Where a robot's axle housing passes through its plastic hull, water has to be kept out without the hull taking any load from the axle. The housing is a 65 mm round barrel, 5.5 mm long between two shoulders; the hull's wall is 3 mm thick and closes round it in two halves that form a 69 mm hole on the same axis. At the parting, level with the axis, the halves stay 2 mm apart; foam strips fill that gap, and their ends, 34.5 mm from the axis, must press into the seal. Nothing turns at this joint, the halves are parted for service, and 1,200 seals are needed a year.

The annular gap is 2 mm, and the two halves may sit slightly off centre, so the seal must be soft. I use a ring of closed-cell EPDM foam, 3 mm thick radially. The closing halves squeeze it by a third, and it passes next to no force between axle and hull.

The bore is 64 mm. Stretched over the 65 mm barrel, the ring grips and stays in place while the hull is assembled; adhesive secures it. The outside is 70 mm before stretching, so the strips' ends press at least 0.5 mm into it, on a dab of sealant.

Along the axle it is 3 mm, equal to the hull's wall, so it comes from 3 mm sheet and fits between the shoulders. The plain ring suits a simple cutting die, which pays at 1,200 a year.

The part in CadQuery (millimetres):

```python
"""Flange gasket. Stretched onto the barrel, in the plane of the hull's wall."""

import cadquery as cq

GASKET_T = 3
BARREL_D = 65
FLANGE_GASKET_BORE = BARREL_D - 1
FLANGE_GASKET_D = FLANGE_GASKET_BORE + 2 * GASKET_T
outer = FLANGE_GASKET_D
inner = FLANGE_GASKET_BORE
length = GASKET_T

result = cq.Workplane("XY").circle(outer / 2).circle(inner / 2).extrude(length)
```
